A welding torch on a robot is held near its lower end by this part. Take the torch's axis as origin, x toward the bracket that carries it.

The torch's neck wears an insulating sleeve, 17.98 mm across. Exactly 14 mm of it are free, between a 24 mm collar below and the torch's body above. The bracket is a bar from x = 14 to 34. Its front face lies 11 mm in front of the axis and has two M4 threads, at x = 19 and 29, halfway up the free length.

When the nozzle hits something, the neck pushes with up to 430 N forward or back and twists with 7.3 N m about its axis. The neck must not turn, yet must come out for replacement with a hex key. Arc heat and spatter are close by. We build 500 a year.

Grip and release with one screw call for a split ring. It is 26 mm outside and 18 inside, and 14 high to fill the free length. A 1.5 mm slit runs out between two ears, where an M4 screw 14 mm from the axis pulls the ring shut. To keep the sleeve from turning under 7.3 N m at a friction of 0.15 it must give 7,300 / (0.15 × 2 × 9) = 2.7 kN.

The ring clears the bracket's edge by 1 mm. A tongue, 8 mm thick, reaches across the bracket's front face and takes both M4 screws.

A knock bends the tongue most at its first hole: 430 × 19 + 7,300 = 15.5 N m over 101 mm³, or 153 MPa against 240 for 6061-T6. The outline is the same at every height, so it is milled from plate in one profile. Corners at the ring have 2.5 mm radii. The one at the front ear would run 0.9 mm under the 7 mm head of the ring's screw and rise 0.17 mm there, so a spot face round the screw hole, 8 mm across and 0.2 mm deep, cuts it away and lets the head seat flat.

The part in CadQuery (millimetres):

```python
"""Neck clamp."""

import math

import cadquery as cq

CLEAR = {2: 2.4, 2.5: 2.9, 3: 3.4, 4: 4.5, 5: 5.5, 6: 6.6, 8: 9, 12: 13.5}
BRACKET_W = 20
BRACKET_T = 22
BRACKET_FOOT_X = -34
TORCH_X = -58
CLAMP_H, CLAMP_D, CLAMP_BORE, CLAMP_TONGUE, CLAMP_EAR, CLAMP_EAR_W, CLAMP_SLIT, PINCH_X, CLAMP_SCREWS = 14, 26, 18, 8, -19, 16, 1.5, -14, 10
PINCH_SPOT = (8, 0.2)  # spot face under the head of the ring's screw: across, and deep


def drill_from_front(points, y, dia, depth):
    return (
        cq.Workplane("XZ", origin=(0, y, 0))
        .pushPoints(points)
        .circle(dia / 2)
        .extrude(-depth)
    )


CLAMP_HOLES = [(BRACKET_FOOT_X + side * CLAMP_SCREWS / 2 - TORCH_X, CLAMP_H / 2) for side in (-1, 1)]


def is_collar_corner(edge):
    at = edge.Center()
    return math.hypot(at.x, at.y) < CLAMP_D / 2 + 0.1 and abs(at.y) > CLAMP_EAR_W / 2 - 0.1


def clamp_body():
    """Round the torch's axis: a collar, its ears, and the tongue that lies on the bracket."""
    reach = BRACKET_FOOT_X + BRACKET_W / 2 - TORCH_X
    ears = cq.Workplane("XY").box(-CLAMP_EAR, CLAMP_EAR_W, CLAMP_H, centered=(False, True, False)).translate((CLAMP_EAR, 0, 0))
    tongue = (
        cq.Workplane("XY")
        .box(reach, CLAMP_TONGUE, CLAMP_H, centered=False)
        .translate((0, -BRACKET_T / 2 - CLAMP_TONGUE, 0))
    )
    return (
        cq.Workplane("XY")
        .circle(CLAMP_D / 2)
        .extrude(CLAMP_H)
        .union(ears)
        .union(tongue)
        .edges("|Z")
        .filter(is_collar_corner)
        .fillet(2.5)
    )


bore = cq.Workplane("XY").circle(CLAMP_BORE / 2).extrude(CLAMP_H)
slit = (
    cq.Workplane("XY")
    .box(-2 * CLAMP_EAR, CLAMP_SLIT, CLAMP_H, centered=(True, True, False))
    .translate((CLAMP_EAR, 0, 0))
)
pinch = [(PINCH_X, CLAMP_H / 2)]

result = (
    clamp_body()
    .cut(bore)
    .cut(slit)
    .cut(drill_from_front(pinch, -CLAMP_EAR_W / 2, 4, CLAMP_EAR_W))
    .cut(drill_from_front(pinch, -CLAMP_EAR_W / 2, CLEAR[4], CLAMP_EAR_W / 2))
    .cut(drill_from_front(pinch, -CLAMP_EAR_W / 2 - 1, PINCH_SPOT[0], 1 + PINCH_SPOT[1]))  # starts 1 outside the ear, to take the corner's radius too
    .cut(drill_from_front(CLAMP_HOLES, -BRACKET_T / 2 - CLAMP_TONGUE, CLEAR[4], CLAMP_TONGUE))
)
```
